Two upright legs and a crossbar form a hoop at the rear of a service robot. It holds the screen, and people push the robot by it.

- Datum: top face of a 5 mm steel foot plate, z = 0, with a 25 mm cable hole on the leg's axis.
- At z = 539 the leg meets a corner piece, which will be made to the leg's section.
- A horizontal push at the crossbar, z = 557, tips the full robot at about 160 N at most. Take this as the worst load; both legs share it.
- The top should not move more than 2 mm under that push.
- Up to two cables, 4 and 5 mm thick, run hidden from foot to corner.
- A liquid tank stands in front; its rear wall is 26.5 mm from the leg's axis and must stay clear.
- Wiped daily with disinfectant.
- 600 a year.

The leg must be hollow for the cables and stiff enough to feel solid. A stock square tube does both and needs only two saw cuts, 539 mm apart.

I take 35 × 35 × 1.5 mm in S235. Its inside is 32 mm wide, more than the 25 mm hole below, so its sawn edge lies clear of the cables there. At the top they turn into the crossbar over the other sawn edge, which is deburred inside before welding. The front face ends 17.5 mm from the axis, about 9 mm clear of the tank.

Each leg takes 80 N at 557 mm, which is 45 N·m at the foot. With a section modulus of 2,100 mm³ that is 21 MPa. As a cantilever on a rigid foot the top moves about 0.6 mm; what foot plate and deck add is to be tested. Strength would allow a thinner wall, but 1.5 mm welds without burning through.

The square section gives flat faces for the corner piece, and its ends are plain so that foot and corner are welded straight on. Powder coat goes on after welding and stands the daily wiping.

The model, in build123d:

```python
"""Hoop leg."""

from functools import cache
from build123d import *

SHEET = 1.5
PLATE = 5
BAND_TOP = 365
TUBE = 35
TUBE_R = 2
HOOP_TOP = 944
LEG_Z = BAND_TOP + PLATE
LEG_L = HOOP_TOP - TUBE - LEG_Z
CUT = Mode.SUBTRACT


def square_tube(plane):
    with BuildSketch(plane) as tube:
        RectangleRounded(TUBE, TUBE, TUBE_R)
        RectangleRounded(TUBE - 2 * SHEET, TUBE - 2 * SHEET, TUBE_R - SHEET, mode=CUT)
    return tube.sketch


@cache
def make_hoop_leg():
    with BuildPart() as leg:
        extrude(square_tube(Plane.XY), amount=LEG_L)
    return leg.part


result = make_hoop_leg()
```
